A delivery robot's upper body starts above an open slit through which a lidar looks. The collar is the trim ring at the foot of that body, and the sill under its two sliding doors.

Datum: robot's centre on the floor, doors toward -y.
- Nothing may hang below z 256, where the lidar's view begins.
- The outside continues the body: 420 x 490, corners 80.
- It is held from below by a steel floor, 3 mm thick, top face at z 281, outline 408 x 478, with 2.9 tapping screws at (±110, -226), (±190, -165) and (±110, 226).
- Doors come down to z 292. The wall behind them starts at z 291, with its face at y -210.
- Side walls stand on the floor inside: x up to ±170.5, y -141 to 200.
- Skins at sides and rear end at z 291.
- It carries only knocks and a bag set on the sill. 2,000 a year.

Everything here is about covering: the floor plate's edge, its screws and the gap under the doors. One ABS moulding does it, 3 mm thick, from z 256 to 290. That keeps the lidar's view free below and leaves the doors 2 mm above.

The front ledge is 41 mm deep, so it reaches 6 mm behind the face of the wall at y -210 and no gap shows when a door is open. It wraps round both front corners. At the sides only a 9 mm rim remains, which lets the side walls through to the floor.

The skirt hangs 22 mm below the floor's underside and hides the plate. Six bosses, 6.4 mm across at the tip, stand on the floor and take the screws from below, so none shows. The outside has 1 degree of draft, and the top edge is rounded to 2 mm.

The part in CadQuery (millimetres):

```python
"""Collar. The ring above the lidar slit. Its ledge is the sill of both doors."""

import math
import cadquery as cq

HALF_W, HALF_D, CORNER = 210, 245, 80  # plan of the tower
WALL = 3
DRAFT = 1
COVE = WALL / 2
SEAM_Y = 150  # the side skins end here, front and rear
COLLAR_Z, LEDGE, COLLAR_RIM, COLLAR_BACK = (256, 290), 41, 9, 212
COLLAR_BOSSES = [(s * x, y) for s in (-1, 1) for x, y in ((110, -226), (190, -165), (110, 226))]
TUNNEL_END = -140
LINER_Y = (-146, 137)
FLOOR_Z = 281
BOSS = {2.9: (6.4, 2.3)}  # moulded bosses: outside at the tip, hole


def tan(degrees):
    return math.tan(math.radians(degrees))


def nose(inset, y_end, z0, z1):
    """The front of the plan, back to y_end, as an upright prism. Its flanks have draft along y."""
    front = inset - HALF_D
    x_front, x_end = (HALF_W - inset - (-SEAM_Y - y) * tan(DRAFT) for y in (front, y_end))
    outline = (
        cq.Sketch()
        .polygon([(-x_front, front), (x_front, front), (x_end, y_end), (-x_end, y_end), (-x_front, front)])
        .vertices("<Y")
        .fillet(CORNER - inset)
    )
    return cq.Workplane("XY", origin=(0, 0, z0)).placeSketch(outline).extrude(z1 - z0)


def collar_body(wall=0):
    low = COLLAR_Z[0] - (1 if wall else 0)
    outline = (
        cq.Sketch()
        .rect(2 * (HALF_W - wall) + 1, 2 * (HALF_D - wall) + 1)
        .vertices()
        .fillet(CORNER - wall)
    )
    return (
        cq.Workplane("XY", origin=(0, 0, low))
        .placeSketch(outline)
        .extrude(COLLAR_Z[1] - wall - low, taper=DRAFT)
        .faces(">Z")
        .edges()
        .fillet(COVE if wall else 2)
    )


opening = (
    cq.Sketch()
    .rect(2 * (HALF_W - COLLAR_RIM), COLLAR_BACK - LINER_Y[0])
    .vertices("<Y")
    .fillet(3)
    .reset()
    .vertices(">Y")
    .fillet(30)
)
opening_cut = (
    cq.Workplane("XY", origin=(0, (COLLAR_BACK + LINER_Y[0]) / 2, COLLAR_Z[1]))
    .placeSketch(opening)
    .extrude(-WALL)
)

boss_d, hole_d = BOSS[2.9]
boss_length = COLLAR_Z[1] - FLOOR_Z - 2
boss = cq.Solid.makeCone(boss_d / 2, boss_d / 2 + boss_length * tan(DRAFT), boss_length)
boss_spots = cq.Workplane("XY", origin=(0, 0, FLOOR_Z)).pushPoints(COLLAR_BOSSES)
bosses = boss_spots.eachpoint(lambda loc: boss.moved(loc), useLocalCoordinates=True)
holes = boss_spots.circle(hole_d / 2).extrude(COLLAR_Z[1] - FLOOR_Z - 1.8)

result = (
    collar_body()
    .cut(collar_body(WALL))
    .cut(opening_cut)
    .cut(nose(LEDGE, TUNNEL_END, FLOOR_Z, COLLAR_Z[1] + 1))
    .union(bosses)
    .cut(holes)
)
```
